Please design the front half of a toy robot's head; 200,000 a year. Datum: the seam plane, the centre line and the ear axis.

- Rear half: 2.3 x 8 tapping screws come through at ±18.7, 14.8 up, and reach 5 past the seam. Sockets 4.35 wide and 1.2 deep surround them.
- Neck: 29 wide, 8 forward. Its flange is 33 wide, 10 forward, from 13.1 to 11.5 below; the torso's top is 15.4 below.
- Torso's front, at the centre line: 18.6 forward at 25 below, 14 at 19.6 and 9.4 at 16.6, with a collar 0.7 thick on it up to 18.2 below.
- Visor: fills a window 34 wide, from 10.3 below to 9.6 up, with 0.15 of room a side, on a flange that laps up to 1.5 behind the wall; from it stand out four eyes, 5 across, with 2.4 holes at (±8, 9.4) and (±10.4, -9.8), whose rear faces lie 18.6 and 14.4 forward.
- Ear caps: 15.2 across, on flanges 17.8 x 1.2 that start 23.2 out.
- Crown window: foot 24.4 up, 20.6 wide at the seam, pointed 18 forward; side wings 1.2 thick, 24 over both.

A child may lift the robot by its head or pull it with 90 N, shared with the rear half. It gets dropped.

The part is a sculpted face that also traps or holds five neighbours, so it is injection-moulded in ABS, which is tough and takes a gloss. The wall is 1.6 except at the brow and the raised plates of cheeks and jaw, and the sculpted sides have 2 degrees of draft so that it leaves the mould straight forward.

The brow, from the visor up to the crown, is about 3 to 5 thick as drawn. It would sink under its gloss and take several times as long to cool. Before the mould is cut, the core must reach further into it from behind, clear of the visor's flange, eyes and pegs, until 1.6 to 2 is left. The cheeks' plates, 2.7 thick with the wall, need the same; the jaw's, at 2.1, can stay.

The floor closes on the neck's sides under its flange. It overlaps the flange by 1.5 to 1.8 at each side, and these ledges take this half's share of the 90 N pull. Two 5 mm bosses with 1.8 pilots take the screws; their 4.2 spigots enter the rear half's sockets and line up the seam.

Half-round grooves hold the ear caps' flanges, with 0.15 of room on each face. Two shelves a side take the crown window's wings. All three pieces drop in from the seam and are trapped when the head closes.

Four 2 mm pegs pass through the visor's holes. Heat spreads their ends into 3.8 heads, so the face shows no screws.

The model, in build123d:

```python
"""Head front.

u (x) runs across from the centre line, v (y) up from the ground, with the ear axis at v = 197, and h (z) forward from the seam.
The visor's pegs are shown with their heads spread; head_front_inside(staked=False) gives them as moulded.
"""

import math
from collections import namedtuple
from functools import cache
from itertools import accumulate, pairwise
from build123d import *

WALL = 1.6
DRAFT = 1.0
RIB_DRAFT = 0.7  # on ribs and bosses, and in bores
SIDE_DRAFT = 2.0  # of a sculpted side at the parting
SHUT_OFF = 3.0  # of an opening's edge in a side wall, where the cavity's steel shuts on the core's
SINK = 0.5  # a sculpted body starts this far under the parting, and is trimmed there last
FIT = 0.15  # a side, between moulded pieces that lie still
RUN = 0.3  # between moulded pieces that move
LEAD_IN = 0.3
Form = namedtuple("Form", "ribs ridge crease far", defaults=(0.5, 0.0, None))
ARC = "arc"  # marks a point that an outline passes smoothly


def centred(*rows, **more):
    """Level ribs about u = 0, from rows (v, half width, h, fullness)."""
    return Form(tuple((-half, v, half, v, h, full) for v, half, h, full in rows), **more)


def sides(u, v):
    return (u, v), (-u, v)


def flipped(outline):
    return tuple((-u, *rest) for u, *rest in outline)[::-1]


def both(*half):
    """A symmetric outline from its +u half."""
    return half + tuple(p for p in flipped(half) if p[0])


TORSO_HALF, TORSO_TOP = 34.8, 181.6
CHEST = centred((127, 22, 15, .62), (129.5, 27.5, 19.3, .62), (132.5, 30.6, 21.2, .64), (138, 33.4, 23, .68), (146, TORSO_HALF, 24.2, .74), (155, TORSO_HALF, 24, .77),
                (165, 34.7, 21.6, .8), (172, 34.3, 18.6, .82), (177.4, 33.3, 14, .82), (180.4, 31, 9.4, .82), (TORSO_TOP, 26, 5, .82))
HEAD_FOOT = TORSO_TOP + RUN
FACE = centred((HEAD_FOOT, 21.2, 24, .5), (187, 22, 25.8, .5), (195, 22.3, 27.8, .49), (202, 22.3, 28.6, .48), (208, 22, 27.4, .5), (213, 20, 23.6, .5), crease=.14)
HELMET = centred((197, 23, 29.4, .56), (205, 23.6, 29.6, .57), (211, 23.8, 28, .58), (216, 22.5, 25.4, .6), (220, 19.5, 21.8, .6), (224, 14.3, 15.8, .6), (226.8, 8.2, 9.2, .58),
                 (228, 2.4, 2.8, .56), crease=.1)
SKULL = Form(FACE.ribs[:5] + HELMET.ribs[3:], crease=FACE.crease)
NAPE = centred((178.2, 21, 17.6, .74), (HEAD_FOOT, 21.2, 18.4, .74), (187, 22, 19.6, .74), (195, 22.3, 21, .74), (202, 22.3, 21.2, .72), (208, 22, 20.6, .68), (216, 18, 17, .62))
REAR_HELMET = Form(tuple((*rib[:4], h, .6 + (227 - rib[1]) / 300) for rib, h in zip(HELMET.ribs, (22.6, 23.2, 23, 21.2, 17.8, 12.6, 7.4, 2.4))))
BROW = both((0, 199), (8, 202.2), (17, 205.4), (27, 208.6), (27, 236))
REAR_BROW = both((0, 211), (5, 210, ARC), (11, 207, ARC), (18, 204.4), (27, 208.8), (27, 236))
CREST = ((0, 201.4), (8, 204.6), (10.6, 216, ARC), (15.2, 224.6), (15.2, 233), (10.9, 233), (9.4, 224.6), (4.9, 213.7), (0, 211.8),
         (-4.9, 213.7), (-9.4, 224.6), (-10.9, 233), (-15.2, 233), (-15.2, 224.6), (-10.6, 216, ARC), (-8, 204.6))
BROW_CORE = both((0, 201), (7, 204.4), (10, 208), (10, 217))
CROWN_PATCH = both((0, 210.6), (6, 213), (11, 226), (11, 232))
REAR_CREST = both((0, 216.3), (9.4, 214), (15.2, 224.6), (15.2, 233))
REAR_PATCH = both((0, 219), (8.1, 218), (9.4, 223.4), (9.4, 232))
VISOR = ((0, 200.9), (17, 206.6), (15.9, 197), (11.7, 190.4), (0, 186.7), (-11.7, 190.4), (-15.9, 197), (-17, 206.6))
CHEEK = ((12.8, 189.8), (16.9, 196.4), (18.8, 195.6), (18, 190), (14.8, 184.4), (10, 184.4))
JAW = ((11, 182.6), (15.4, 182.6), (19.4, 187.2), (19.6, 194.2), (15, 188.6))
TEMPLE_FIN = {-1: ((18, 208.4), (25, 209), (25.2, 212.4), (22, 217.2), (18, 217.2)), 6: ((18, 208.6), (23.9, 209.2), (24, 211), (22.2, 214), (18, 214)),  # by h
              13: ((18, 208.8), (20.2, 209.4), (20.2, 209.8), (19.6, 210.6), (18, 210.6))}
CHIN = ((0, 174.4, 183, 186.6, 29, 25.6), (7, 177, 185.2, 188.4, 25.6, 22.6), (13, 180.4, 187.8, 190.2, 20.6, 17.6))  # u; v of its foot, edge and top; h of its face and top
SPINE, SPINE_DIMPLE = both((3.2, 179.2), (3.2, 212.6)), (0, 184.4)
REAR_BAND = ((3.6, 202), (17, 202.2), (24, 207), (24, 201.4), (17, 194.2), (3.6, 194))
EAR_Z = 197
EAR_POD = ((16, 12.4), (21.6, 12.2), (24.6, 11, ARC), (26.2, 7.6), (26.4, 2))  # u, radius
PILOT = 1.8
CLEAR = 2.5
BOSS_D, POCKET_D, TUBE_D, SEAT = 5, 4.9, 7.2, 3
SPIGOT_D, SPIGOT_H = 4.2, 1.2
PEG_D = 2
STAKE_D, STAKE_H = 3.8, 1
TALL = 36  # above every half shell
HEAD_SCREWS = sides(18.7, 211.8)
NECK_HALF = 14.5
NECK_H = 8
NECK_FLANGE_V = HEAD_FOOT + WALL + 0.4
EAR_CAP_D = 15.2
EAR_FLANGE_D = 17.8
EAR_FLANGE_U = 23.2
EAR_FLANGE = 1.2
EAR_TIP_U = 28.3
CROWN_TOP = 230.2
CROWN_FOOT = 221.4
CROWN_FLANGE = 1.2
CROWN_PLAN = {True: ((0, 10.3), (15.5, 8.2), (18, 0.3)), False: ((0, 10.3), (9.6, 9.7), (10.6, 5))}  # h, half width; front and rear
VISOR_PEGS = {18.6: sides(8, 206.4), 14.4: sides(10.4, 187.2)}  # by the height of their eyes' faces
SPEAKER_SEAT = 13.8
GRILLE_V, GRILLE_HOLE, GRILLE_RINGS = 197.8, 2.3, ((0, 1), (5.1, 8), (10, 12))  # radius, holes
UP = Vector(0, 0, 1)


def slope(degrees):
    return math.tan(math.radians(degrees))


def flowing(form):
    """The form's length, and its rib at any place along it, on curves that never overshoot the given ribs."""
    def points(r):
        return Vector(r[0], r[1], -SINK), Vector(r[2], r[3], -SINK), Vector(r[0] + (r[2] - r[0]) * form.ridge, r[1] + (r[3] - r[1]) * form.ridge, r[4])

    ribs = form.ribs
    steps = [max((p - q).length for p, q in zip(points(a), points(b))) for a, b in pairwise(ribs)]
    rates = [[(y - x) / step for x, y in zip(a, b)] for (a, b), step in zip(pairwise(ribs), steps)]
    leans = [rates[0], *([2 * p * q / (p + q) if p * q > 0 else 0 for p, q in zip(a, b)] for a, b in pairwise(rates)), rates[-1]]
    starts = [0, *accumulate(steps)]

    def at(s):
        k = sum(s > start for start in starts[1:-1])
        t = min(max((s - starts[k]) / steps[k], 0), 1)
        past = s - starts[k] - t * steps[k]
        r = [(1 + 2 * t) * (1 - t) ** 2 * a + t * t * (3 - 2 * t) * b + t * (1 - t) * steps[k] * ((1 - t) * p - t * q) + past * (q if t else p)
             for a, b, p, q in zip(ribs[k], ribs[k + 1], leans[k], leans[k + 1])]
        return *points(r), r[5]

    return starts[-1], at


def arch(form, a, b, crown, full):
    foot, edges = a + (b - a) * form.ridge, []
    rise = crown - foot
    for end, k in ((a, full), (b, form.far or full)):
        lean = (foot - end).normalized() * min(rise.length * k * slope(SIDE_DRAFT), (foot - end).length / 5)
        edges.append(Edge.make_bezier(end, end + rise * k + lean, crown + (end - foot) * k - rise * (form.crease + slope(SIDE_DRAFT) / 2), crown))
    return Wire([*edges, Edge.make_line(a, b)])


@cache
def body(form, grow=0.0):
    """The solid of a form, grown all round by so much; shrunk by the wall, it is the room inside."""
    length, at = flowing(form)

    def guide(i, s):
        rib, way = at(s), at(s + 0.3)[i] - at(s - 0.3)[i]
        out = UP if i == 2 else rib[i] - rib[1 - i]
        return rib[i], way / 0.6, (out - way * (out.dot(way) / way.dot(way))).normalized()

    def overrun(i, s, sign):
        (a, b, *_), (point, way, out) = at(s), guide(i, s)
        face = (b - a).cross(UP).normalized()
        face *= math.copysign(1, sign * face.dot(guide(2, s)[1]))
        return (grow * (1 - out.dot(face)) - point.Z * slope(SIDE_DRAFT) * (i == 2)) / max(abs(way.dot(face)), 0.3)

    spans = [(-overrun(i, 0, -1), length + overrun(i, length, 1)) for i in range(3)]
    count, arches = min(max(round(length / 2.5), 10), 30), []
    for k in range(count + 1):
        stations = [first + (last - first) * k / count for first, last in spans]
        corners = [point + out * grow for point, _, out in (guide(i, s) for i, s in enumerate(stations))]
        arches.append(arch(form, *corners, at(stations[2])[3]))
    solid = Solid.make_loft(arches)
    return solid.split(Plane.XY.offset(-SINK / 2)).solid()


def reach(solid, start, way=UP):
    """How far a solid's face lies from start along a way."""
    return max(((hit - start).dot(way) for hit, _ in solid.find_intersection_points(Axis(start, way))), default=-SINK)


def runs(outline, inset):
    """An outline as runs of points from corner to corner, moved inward by inset."""
    marks = [k for k, p in enumerate(outline) if len(p) == 2]
    ring = [Vector(p[0], p[1]) for p in outline] * 2
    turn = math.copysign(1, sum(p.cross(q).Z for p, q in pairwise(ring[:len(outline) + 1])))
    edges = [Edge.make_spline(ring[a:b + 1]) for a, b in pairwise([*marks, marks[0] + len(outline)])]
    inward = lambda edge, t: UP.cross(edge % t) * turn
    mitres = [(inward(a, 1) + inward(b, 0)) / max(1 + inward(a, 1).dot(inward(b, 0)), 0.4) for a, b in pairwise([edges[-1], *edges, edges[0]])]
    out = []
    for edge, (first, last) in zip(edges, pairwise(mitres)):
        count = min(max(round(edge.length / 4), 1 if edge.length < 3 else 2), 12)
        spots = [k / count for k in range(count + 1)]
        out.append([edge @ t + (inward(edge, t) + (first - inward(edge, 0)) * (1 - t) + (last - inward(edge, 1)) * t) * inset for t in spots])
    return out


def ring(pieces):
    return Wire([Edge.make_spline(run, parameters=list(range(len(run)))) if len(run) > 2 else Edge.make_line(*run) for run in pieces])


def prism(outline, h0, h1, inset=0.0, draft=DRAFT):
    """An outline drawn up from h0 to h1. It has its size at the parting and narrows upward; a negative draft widens it."""
    def at(h):
        pieces = runs(outline, inset + h * slope(draft))
        straight = lambda run: max((p - run[0]).cross((run[-1] - run[0]).normalized()).length for p in run) < 1e-4
        return ring([[p + UP * h for p in (run[::len(run) - 1] if straight(run) else run)] for run in pieces])

    return Solid.make_loft([at(h0), at(h1)], ruled=True)


def bevelled(outline, floor, roof, bevel, deep):
    """A cutter whose side leans in by bevel between two heights, each a function of the place."""
    low = [[p + UP * (floor(p) - 0.4) for p in run] for run in runs(outline, -0.2)]
    high = [[p + UP * max(roof(p) + 0.4, q.Z + 0.8) for p, q in zip(run, below)] for run, below in zip(runs(outline, bevel), low)]
    flat = lambda pieces, h: [[Vector(p.X, p.Y, h) for p in run] for run in pieces]
    return Solid.make_loft([ring(pieces) for pieces in (flat(low, deep), low, high, flat(high, 45))], ruled=True)


def plates(form, rise, *outlines, bevel=0.8, base=0.0):
    """Armour plates that follow a body, and stand off it by rise."""
    under, over = body(form, base), body(form, rise)
    return [s for outline in outlines for s in (over & bevelled(outline, lambda p: reach(under, p), lambda p: reach(over, p), bevel, -12)).solids()]


def facets(*sections):
    """A solid of flat facets between polygons in space."""
    return Solid.make_loft([Wire.make_polygon(points) for points in sections], ruled=True)


def post(at, d, h0, h1, draft=RIB_DRAFT):
    """A round pin, boss or hole, d across at h0; a positive draft widens it toward h1."""
    plane = Plane((*at, h0), z_dir=UP * (h1 - h0))
    return Solid.make_cone(d / 2, d / 2 + abs(h1 - h0) * slope(draft), abs(h1 - h0), plane) if draft else Solid.make_cylinder(d / 2, abs(h1 - h0), plane)


def block(u0, u1, v0, v1, h0, h1, draft=RIB_DRAFT):
    """A rib or pocket with this outline at h0; a positive draft widens it toward h1."""
    return facets(*([(u0 - e, v0 - e, h), (u1 + e, v0 - e, h), (u1 + e, v1 + e, h), (u0 - e, v1 + e, h)] for h, e in ((h0, 0), (h1, abs(h1 - h0) * slope(draft)))))


def spun(*steps):
    """A solid of revolution about X from points (x, radius); its seam lies toward -Z."""
    outline = ((steps[0][0], 0), *steps, (steps[-1][0], 0))
    marks = [k for k, p in enumerate(outline) if len(p) == 2]
    points = [Vector(p[0], 0, -p[1]) for p in outline] * 2
    edges = [Edge.make_line(points[a], points[b]) if b == a + 1 else Edge.make_three_point_arc(*points[a:b + 1]) for a, b in pairwise([*marks, len(outline)])]
    return Solid.revolve(Face(Wire(edges)), 360, Axis.X)


def barrel(v, steps, side=1):
    """A solid of revolution that lies in the parting along u, from points (u, radius)."""
    return spun(*((side * u, *rest) for u, *rest in steps)).moved(Pos(0, v))


def turned(*steps):
    """A solid of revolution about Z from points (z, radius)."""
    return spun(*steps).moved(Rot(0, -90, 0))


def bore(at, d, mouth, floor, draft=0.0):
    """A hole with a lead-in at its mouth; a draft narrows it toward its floor."""
    way, r = math.copysign(1, floor - mouth), d / 2
    steps = (mouth - way * 0.4, r + LEAD_IN + 0.05), (mouth - way * 0.05, r + LEAD_IN + 0.05), (mouth + way * LEAD_IN, r), (floor, r - abs(floor - mouth) * slope(draft))
    return turned(*steps).moved(Pos(*at))


def dome(at, top, r):
    return Solid.make_sphere(r).moved(Location((*at, top - r), (0, 90, 0)))


def dimple(solid, at, r):
    """The cutter for a hollow in a solid's face: a ball, sunk by a quarter of its radius."""
    return dome(at, reach(solid, Vector(*at)) + 1.75 * r, r)


def shut(cutter, u):
    """A cutter that runs out through a side wall, ended at u on a face that leans as a shut-off."""
    return cutter.split(Plane((u, 0, 0), z_dir=(math.copysign(1, u), 0, slope(SHUT_OFF))), Keep.BOTTOM)


def trim():
    """All that lies under the parting."""
    return Solid.make_box(400, 400, 60, Plane((-200, -100, -60)))


def chin(wall=0.0):
    def section(u, foot, edge, top, face, back):
        corners = ((foot + wall - 0.6, -1), (foot + wall, face - wall * 1.3 - 0.6), (edge - wall / 2, face - wall * 1.3), (top - wall / 2, back - wall), (top - wall / 2 + 0.6, -1))
        return [(u and math.copysign(abs(u) - wall - h * slope(SIDE_DRAFT) + 0.7, u), v, h) for v, h in corners]

    return facets(*(section(*row) for row in flipped(CHIN[1:]) + CHIN))


@cache
def head_skin(front):
    face, helmet = (FACE, HELMET) if front else (NAPE, REAR_HELMET)
    with BuildPart() as skin:
        add(body(face))
        add(body(helmet) & prism(BROW if front else REAR_BROW, -1, 35, draft=3))
        add([barrel(EAR_Z, EAR_POD, side) for side in (1, -1)])
        if front:
            add(plates(helmet, 1.9, CREST, bevel=1.1))
            add(plates(helmet, 1.2, CROWN_PATCH))
            add(chin())
            add(plates(face, 1.1, CHEEK, flipped(CHEEK)))
            add(plates(face, 0.5, JAW, flipped(JAW), bevel=0.3))
            add([facets(*([(side * u, v, h) for u, v in outline] for h, outline in TEMPLE_FIN.items())) for side in (1, -1)])
        else:
            add(plates(helmet, 1.9, REAR_CREST, bevel=1.1))
            add(plates(helmet, 2.3, REAR_PATCH, bevel=0.4, base=1.9))
            add(plates(face, 0.7, SPINE, bevel=0.6))
            add(dimple(body(face, 0.7), SPINE_DIMPLE, 1.2), mode=Mode.SUBTRACT)
            add(plates(face, 0.4, REAR_BAND, flipped(REAR_BAND), bevel=0.1))
    return skin.part


def bosses(places, screwed):
    """What stands in the room: bosses for the threads in one half, tubes round the heads' pockets in the other."""
    return [post(at, BOSS_D if screwed else TUBE_D, -1, TALL) for at in places]


def pilot(at, mouth, skin):
    """A pilot hole, cored up to the wall."""
    wall = min(reach(skin, Vector(at[0] + du, at[1] + dv)) for du, dv in ((1, 0), (-1, 0), (0, 1), (0, -1)))
    return bore(at, PILOT, mouth, min(wall - WALL, mouth + 9 * PILOT), RIB_DRAFT)


def screw_holes(places, screwed, skin):
    if screwed:
        return [pilot(at, -SPIGOT_H, skin) for at in places]
    return [hole for at in places for hole in (bore(at, SPIGOT_D + FIT, 0, SPIGOT_H), post(at, CLEAR, SPIGOT_H - 0.2, SEAT + 0.1, draft=0))]


def screw_joint(places, screwed):
    """On a skin that is trimmed at the parting: spigots that locate the other half and bottom in it, or pockets for the heads."""
    if screwed:
        return dict(objects=[post(at, SPIGOT_D, 0.5, -SPIGOT_H, draft=-3) for at in places])
    return dict(objects=[post(at, POCKET_D, SEAT, TALL) for at in places], mode=Mode.SUBTRACT)


def stakes(places, face, staked):
    """Pegs through or beside what they hold. As moulded they stand proud of its face; heat spreads their ends into heads."""
    heads = [post(at, STAKE_D, face, face - STAKE_H, -20) for at in places]
    proud = heads[0].volume / (math.pi * PEG_D ** 2 / 4)
    return [post(at, PEG_D, face, TALL) for at in places] + (heads if staked else [post(at, PEG_D, face, face - proud, -RIB_DRAFT) for at in places])


def lens_stakes(pegs, staked):
    return [part for face, places in pegs.items() for part in stakes(places, face, staked)]


def crown_notch(front):
    plan = ((-1, CROWN_PLAN[front][0][1]), *CROWN_PLAN[front][1:])
    return facets(*([(side * (half + FIT), v, h + FIT) for side, v in ((1, CROWN_FOOT - 0.1), (1, 233 - h / 20), (-1, 233 - h / 20), (-1, CROWN_FOOT - 0.1))] for h, half in plan))


def crown_shelves():
    """Two shelves a side take the crown window's wings."""
    spans = ((CROWN_FOOT - 1.4, CROWN_FOOT - FIT), (CROWN_FOOT + CROWN_FLANGE + FIT + 0.1, CROWN_TOP))
    return [block(*sorted((side * 9, side * 24)), *span, -1, TALL) for side in (1, -1) for span in spans]


def ear_seat(side):
    groove_r, start, end = EAR_FLANGE_D / 2 + FIT, EAR_FLANGE_U - FIT, EAR_FLANGE_U + EAR_FLANGE + FIT
    steps = (14, 10.8), (start - 1.5, 10.6), (start - 1.3, 6.3), (start - 0.1, 6.3), (start, groove_r), (end, groove_r), (end + 0.1, EAR_CAP_D / 2 + FIT), (EAR_TIP_U + 1, EAR_CAP_D / 2 + FIT)
    return shut(barrel(EAR_Z, steps, side), side * EAR_TIP_U)


def neck_notch():
    half = NECK_HALF + FIT - NECK_H * slope(RIB_DRAFT)  # it fits the neck at its corners, and widens toward the parting
    return block(-half, half, HEAD_FOOT - 6, NECK_FLANGE_V + 1, NECK_H + FIT, -1, SHUT_OFF)


@cache
def head_outside(front):
    with BuildPart() as outside:
        add(head_skin(front))
        add(trim(), mode=Mode.SUBTRACT)
        add(**screw_joint(HEAD_SCREWS, front))
        if not front:
            holes = [(r * math.sin(2 * math.pi * k / count), GRILLE_V + r * math.cos(2 * math.pi * k / count)) for r, count in GRILLE_RINGS for k in range(count)]
            add([post(at, GRILLE_HOLE, SPEAKER_SEAT + 1, 26) for at in holes], mode=Mode.SUBTRACT)
    return outside.part


@cache
def head_front_inside(staked=True):
    with BuildPart() as inside:
        add(body(SKULL, -WALL))
        add(chin(WALL))
        add(body(HELMET, -WALL + 0.4) & prism(BROW_CORE, 10, TALL, draft=8))
        add([ear_seat(1), ear_seat(-1), prism(VISOR, 11, TALL, draft=RIB_DRAFT)])
        add(crown_shelves() + bosses(HEAD_SCREWS, True) + lens_stakes(VISOR_PEGS, staked), mode=Mode.SUBTRACT)
        add([crown_notch(True), neck_notch()])
        add(body(CHEST, 1.0) & block(-NECK_HALF, NECK_HALF, 171, 190, -1, TALL, -SHUT_OFF))  # the chin hangs over the collar
        add(trim(), mode=Mode.SUBTRACT)
        add(screw_holes(HEAD_SCREWS, True, head_skin(True)))
    return inside.part


outside = head_outside(True)
inside = head_front_inside()

with BuildPart() as piece:
    add(outside)
    add(inside, mode=Mode.SUBTRACT)

result = piece.part
```
